- Keeps sea water out of a drone's battery connector while it is mated.
- The plug stands up from a flat polycarbonate lid. It is 8 x 16 mm, with two corners at one end cut off by 2.2 mm.
- When mated, the socket's shroud ends 1 mm above the lid. Its rim follows the plug's outline and is 1.3 mm wide.
- The battery is pushed straight in by hand and held by two small screws, so the seal must not push back hard.
- It stays on the battery through every change, and must recover its height each time.
- Salt water, sand. 100 a year, plus spares.

A hard rubber ring would need more push than two small screws and a thin lid should give. Closed-cell foam seals with a light touch and soaks up no water.

The gap is 1 mm. I take sheet 1.5 mm thick, which the shroud squeezes by a third: enough to close over small unevenness, and not so much that the foam stays flat.

The inner edge fits the plug's outline without a gap, so the plug places the gasket while its adhesive sets on the lid. The ring is 2.3 mm wide. The shroud's rim covers 1.3 mm of that, and the remaining millimetre outside allows for a socket that sits a little to one side. That makes it 12.6 x 20.6 mm overall, with the cut corners followed outside as well.

The laser cuts it from sheet; at this number a punching die has nothing to earn.

The model, in CadQuery:

```python
"""Plug gasket. Closed-cell sponge round the plug, which the socket's shroud squeezes by a third."""

import cadquery as cq

GASKET_FREE = 1.5
POWER_PLUG = (8, 16)
SHROUD_T = 1.3


def plug_outline(margin):
    """XT60: two corners are cut off, as a key."""
    return (
        cq.Sketch()
        .rect(POWER_PLUG[0] + 2 * margin, POWER_PLUG[1] + 2 * margin)
        .vertices(">Y")
        .chamfer(2.2 + 0.6 * margin)
        .reset()
    )


plug = cq.Workplane("XY").placeSketch(plug_outline(0)).extrude(GASKET_FREE)

result = (
    cq.Workplane("XY")
    .placeSketch(plug_outline(SHROUD_T + 1))
    .extrude(GASKET_FREE)
    .cut(plug)
)
```
